On a drone's roof, a small infrared head looks for obstacles; this is its upper shell. Heights count from the seam with the lower shell, y runs rearward from the neck's axis, and the outline at the seam is 23.6 mm wide and runs from y = -17.8 to 11. Three 3.2 mm emitters lie on the seam, pointing left and right at y = 0.7 and to the rear at x = 0, while a separate front plate holds a fourth. Above them a circuit board fills 1.6 to 2.4 mm and has 3.5 mm holes at x = ±5, y = -11.5, where 1.4 mm screws come up from below. The lower shell carries the board on rests, and its seats for the screw bosses lie 2.4 mm below the seam. The receiver stands on the board at y = 2, with a base 5 x 4 mm and a lens 2.6 mm across that reaches 4 mm above the board into a frosted 5 mm dome. It must see light only through that dome. We make 200,000 drones a year.

Stray light from the emitters would read as an obstacle, so the receiver gets a room of its own. A 1 mm wall hangs from the roof to the board's top and encloses a well of 8.8 x 5.8 mm. The board closes it below.

The roof's outside is 5.8 mm above the seam, so the lens, at 6.4 mm, stands up into the dome through a 3.6 mm hole. The dome sits in a recess 5.1 mm across and 0.5 mm deep, with a relief beside the hole for its gate.

Two screw bosses also place the board. They pass through its holes at about 3.3 mm across and widen to 4.4 mm above it, so their shoulders hold it down when the screws close the head.

The shell is injection moulded in ABS, 1.1 mm thick. Parting it through the middle of the emitters' holes forms each hole as two open halves, without slides.

CAD program (CadQuery, mm):

```python
"""Head top."""

import cadquery as cq

THIN = 1.1                                  # wall thickness
DRAFT = 1
FINE_DRAFT = 0.6                            # posts, ribs and pilot holes
GATE_RELIEF_D = 1.8
GAP = 0.1
SMALL_PILOT = 1.1
SMALL_BOSS = 3.2
HEAD = [(-17.8, 21.6, 10.6), (-4, 23.6, 11.6), (5.5, 23.6, 11.6), (9, 22, 10.4), (11, 17.5, 7)]
DOME_Y, DOME_D = 2, 5
HEAD_HOLE_D, SIDE_HOLE_Y = 3.2, 0.7
HEAD_SCREW, HEAD_BOSS_Z = (5, -11.5), -2.4
HEAD_BOARD_Z = 1.6
RECEIVER_WELL = (8.8, 5.8)
DOME_SEAT = 0.5
THIN_BOARD_T = 0.8


def both(x, *rest):
    """A place on the left and its twin on the right."""
    return [(x, *rest), (-x, *rest)]


def wall(width, height, radius, z0, z1, draft=DRAFT):
    """A rounded block around the dome's axis from z0 to z1, drawn in by the draft on the way."""
    profile = cq.Sketch().rect(width, height).vertices().fillet(radius)
    return cq.Workplane("XY", origin=(0, DOME_Y, z0)).placeSketch(profile).extrude(z1 - z0, taper=draft)


def post(places, d, z0, z1, draft=0):
    """Round posts, d across at z0 and drawn in by the draft toward z1."""
    return cq.Workplane("XY", origin=(0, 0, z0)).pushPoints(places).circle(d / 2).extrude(z1 - z0, taper=draft)


def head_body(depth):
    """The head, open at its face, or what lies that deep inside it."""
    rows = [(y, w - 2 * depth, h - 2 * depth) for y, w, h in HEAD]
    if depth:
        rows = [(HEAD[0][0] - 2, *rows[0][1:]), *rows[1:-2],
                *[(y - depth * k, w - 2 * depth * (1 - k / 2), h - 2 * depth * (1 - k / 2)) for k, (y, w, h) in zip((0.5, 1), HEAD[-2:])]]
    sections = [cq.Workplane("XZ", origin=(0, y, 0)).slot2D(w, h).val() for y, w, h in rows]
    body = cq.Workplane(obj=cq.Solid.makeLoft(sections, True))
    if depth:
        rims = [y for y, _, _ in rows[-2:]]
        body = body.edges().filter(lambda e: any(abs(e.Center().y - y) < GAP for y in rims)).fillet(THIN)
    return body


HEAD_ROOF = HEAD[1][2] / 2
HEAD_BOARD_TOP = HEAD_BOARD_Z + THIN_BOARD_T

# the plain shell above the seam, with half of each emitter's hole
reach = HEAD[1][1] / 2 + 2
side = cq.Workplane("YZ", origin=(0, SIDE_HOLE_Y, 0))
top = (
    head_body(0)
    .union(side.circle(HEAD_HOLE_D / 2 + 0.8).extrude(HEAD[1][1] / 2 + 0.25, both=True))
    .cut(head_body(THIN))
    .cut(side.circle(HEAD_HOLE_D / 2).extrude(reach, both=True))
    .cut(cq.Workplane("XZ", origin=(0, reach, 0)).circle(HEAD_HOLE_D / 2).extrude(reach / 2))
    .intersect(cq.Workplane("XY").box(60, 60, 20, centered=(True, True, False)))
)

# a wall from the roof down to the board shuts the receiver off from the emitters
well_w, well_h = RECEIVER_WELL
top = (
    top.union(wall(well_w + 2, well_h + 2, 1.5, HEAD_BOARD_TOP, HEAD_ROOF - 0.7, -DRAFT))
    .cut(wall(well_w, well_h, 0.5, HEAD_BOARD_TOP, HEAD_ROOF - THIN))
    .cut(post([(0, DOME_Y)], DOME_D - 1.4, HEAD_ROOF - 2, HEAD_ROOF))
    .cut(post([(0, DOME_Y)], DOME_D + 0.1, HEAD_ROOF - DOME_SEAT, HEAD_ROOF + 1))
    .cut(post([(DOME_D / 2 - GATE_RELIEF_D / 2, DOME_Y)], GATE_RELIEF_D, HEAD_ROOF - 2, HEAD_ROOF))      # under the dome's gate
)

# the screw bosses pass through the board and locate it
screws = both(*HEAD_SCREW)
top = (
    top.union(post(screws, SMALL_BOSS, HEAD_BOSS_Z, HEAD_BOARD_TOP, -FINE_DRAFT))
    .union(post(screws, SMALL_BOSS + 1.2, HEAD_BOARD_TOP, HEAD_ROOF - 1, -FINE_DRAFT))
    .cut(post(screws, SMALL_PILOT, HEAD_BOSS_Z, HEAD_ROOF - 1.6, FINE_DRAFT))
)

result = top
```
